This bracket joins a robot finger to the hand's frame. Datum: knuckle axis along x, y toward the palm, z toward the fingertip; mm.

- Knuckle: a 3 mm pivot in two bushes, 4 mm outside and 1.5 long. The finger's side walls stand at x = ±4.25; two crank plates turn between x = ±2.25.
- A 2 mm thick link swings on a 2 mm pin at y 7.6, z -2.9, and loads it with up to 750 N.
- The frame's face is at y 5.5. It has clearance holes for M2 at x ±4, z -15 and at x 0, z -30.3, and a 2 mm dowel at z -26.
- A rocking actuator reaches y 2.0 at z -18 and y 2.7 at z -33.
- The straight finger's heel must stop at y -3.4, below z -6.2, against 7.7 N m.
- A 1.5 mm wide sensor tail passes from the knuckle to the palm side near z -14.3.
- 4,000 a year, indoors.

The bracket has to be narrow at the knuckle, yet bear 750 N on a 2 mm pin. I choose alloy steel, metal injection moulded: 4,000 slotted pieces a year suit a mould, and the eyes are reamed in line afterwards.

Two cheeks, 8.1 mm over all, leave 0.2 mm a side to the finger's walls. They stand 4.9 mm apart round the crank plates and close to about 2.4 mm round the link, so each has about 2.5 mm of pin seat after draft and chamfers: 750 / (2 × 2 × 2.5) = 75 MPa. Their backs are flat at y -3.4 and form the stop.

The foot widens to 12.4 mm at the two front screws and narrows behind them. Its back slopes from y 2.2 to 2.95, just clear of the rocking actuator. The three screw holes are tapped, so no nuts are needed behind the foot. The central slot runs down to z -14.6 and lets the sensor's tail through.

The model, in CadQuery:

```python
"""Finger bracket."""

import math
import cadquery as cq


class Eye(tuple):
    """A round end: its centre and its radius."""


FINE_DRAFT = 0.6  # degrees, on cheeks and lugs
SHUT_OFF = 3  # degrees, on the edges of openings, where core and cavity shut on each other
PIN_RUN = 2.03
BUSH_D = 4
LEAD_IN = 0.2  # at the mouths of small seats
ANCHOR_PIN = (7.6, -2.9)
LINK_EYE = 2.2
BRACKET_HALF, CHEEK_GAP, LINK_GAP, BRACKET_SEAT, BRACKET_PARTING = 4.05, 2.45, 1.2, 5.5, 0.5
CHEEK_R = 3.4
BRACKET_TOE = [(2.2, -17.4), (2.95, -33)]
BRACKET = [Eye((0, 0, CHEEK_R)), (-CHEEK_R, -9.4, 0.8), (-0.8, -12, 2), (-0.8, -17.2, 0.6), *BRACKET_TOE, (BRACKET_SEAT, -32.9), (BRACKET_SEAT, -12.4), (4.3, -11.4, 0.8), (4.3, -7.4, 1), Eye((*ANCHOR_PIN, LINK_EYE))]
BRACKET_PLAN = [(BRACKET_HALF, 8), (BRACKET_HALF, -12.2, 0.5), (6.2, -12.4, 0.8), (6.2, -19.5, 3), (4.8, -24, 6), (BRACKET_HALF, -34)]  # (x, z)
BRACKET_SCREWS, BRACKET_DOWEL = [(-4, -15), (4, -15), (0, -30.3)], (0, -26)  # (x, z)
SCREW_D = 2
HUB_ROOM = (4.8, -3.3)  # y and z to which the cheeks stay open for the crank plates' hubs
LEAD_WAY = -14.6  # the sensor's tail leaves by a tumbled notch in the bracket and the frame, so far below the knuckle, and lies still there


def outline(plane, corners, inset=0.0):
    """The closed wire round corners and eyes (counter-clockwise), moved in by inset."""
    sides, ends = [], []
    for p, q in zip(corners, corners[1:] + corners[:1]):
        r0, r1 = (c[2] if isinstance(c, Eye) else 0 for c in (p, q))
        a, b = cq.Vector(*p[:2]), cq.Vector(*q[:2])
        run = b - a
        heading = math.atan2(run.y, run.x) - math.asin((r1 - r0) / run.Length)
        way = cq.Vector(math.cos(heading), math.sin(heading))
        out = cq.Vector(way.y, -way.x)
        sides.append((a + out * (r0 - inset), way, b + out * (r1 - inset)))
    for c, (_, before, a), (b, after, _) in zip(corners, sides[-1:] + sides, sides):
        if not isinstance(c, Eye):
            turn = math.atan2(before.cross(after).z, before.dot(after))
            tip = a + before * (-inset * math.tan(turn / 2))
            run = (c[2] - math.copysign(1, turn) * inset) * abs(math.tan(turn / 2)) if len(c) > 2 else 0
            a, b = tip - before * run, tip + after * run
        ends.append((a, b))
    wire = plane.moveTo(ends[0][1].x, ends[0][1].y)
    for a, b in ends[1:] + ends[:1]:
        wire = wire.lineTo(a.x, a.y)
        if (b - a).Length > 1e-6:
            wire = wire.tangentArcPoint((b.x, b.y), relative=False)
    return wire.close()


def across_y(y, corners, inset=0.0):
    """An outline in (x, z) at that y."""
    return outline(cq.Workplane("XZ", origin=(0, y, 0)), corners, inset).val()


def drafted(start, end, corners, draft):
    """A prism along Y that narrows from start to end."""
    inset = abs(end - start) * math.tan(math.radians(draft))
    return cq.Workplane(obj=cq.Solid.makeLoft([across_y(start, corners), across_y(end, corners, inset)], True))


def rectangle(a0, a1, b0, b1, r):
    return [(a0, b0, r), (a1, b0, r), (a1, b1, r), (a0, b1, r)]


def from_both_sides(half, at, d, lead=LEAD_IN):
    """A hole along X that is reamed in line, with a lead-in at each mouth."""
    r, over = d / 2, half + 0.4
    return (
        cq.Workplane("XY")
        .polyline([(-over, 0), (-over, r + lead), (-half, r + lead), (-half + lead, r),
                   (half - lead, r), (half, r + lead), (over, r + lead), (over, 0)])
        .close()
        .revolve(360, (0, 0, 0), (1, 0, 0))
        .translate((0, *at))
    )


def finger_bracket_form():
    """Carries the knuckle between two cheeks, which close in round the coupling link"""
    plan = [(-x, *rest) for x, *rest in BRACKET_PLAN] + BRACKET_PLAN[::-1]
    walls = drafted(BRACKET_PARTING, -5, plan, FINE_DRAFT).union(drafted(BRACKET_PARTING, 11, plan, FINE_DRAFT))
    bracket = outline(cq.Workplane("YZ"), BRACKET).extrude(8, both=True).intersect(walls)
    for end, z in ((-5, -11.8), (11, ANCHOR_PIN[1] + LINK_EYE + 0.1)):
        bracket = bracket.cut(drafted(BRACKET_PARTING, end, rectangle(-CHEEK_GAP, CHEEK_GAP, z, 6, 0.5), -FINE_DRAFT))
        bracket = bracket.cut(drafted(BRACKET_PARTING, end, rectangle(-LINK_GAP, LINK_GAP, LEAD_WAY, 2, 0.8), -FINE_DRAFT))
    side, end = (HUB_ROOM[0] * math.tan(math.radians(lean)) for lean in (FINE_DRAFT, SHUT_OFF))
    room = cq.Solid.makeLoft(
        [across_y(y, [(-half, low, 0.5), (half, low, 0.5), (half, high), (-half, high)])
         for y, half, low, high in ((0, CHEEK_GAP, HUB_ROOM[1] - end, end), (HUB_ROOM[0], CHEEK_GAP - side, HUB_ROOM[1], 0))],
        True,
    )
    return bracket.cut(cq.Workplane(obj=room))


seat = cq.Workplane("ZX", origin=(0, BRACKET_SEAT, 0))

result = (
    finger_bracket_form()
    .cut(from_both_sides(BRACKET_HALF, (0, 0), BUSH_D))
    .cut(from_both_sides(BRACKET_HALF, ANCHOR_PIN, PIN_RUN))
    .copyWorkplane(seat)
    .pushPoints([BRACKET_DOWEL[::-1]])
    .cskHole(PIN_RUN, PIN_RUN + 2 * 0.3, 90)
    .copyWorkplane(seat)
    .pushPoints([(z, x) for x, z in BRACKET_SCREWS])
    .hole(SCREW_D)
)
```
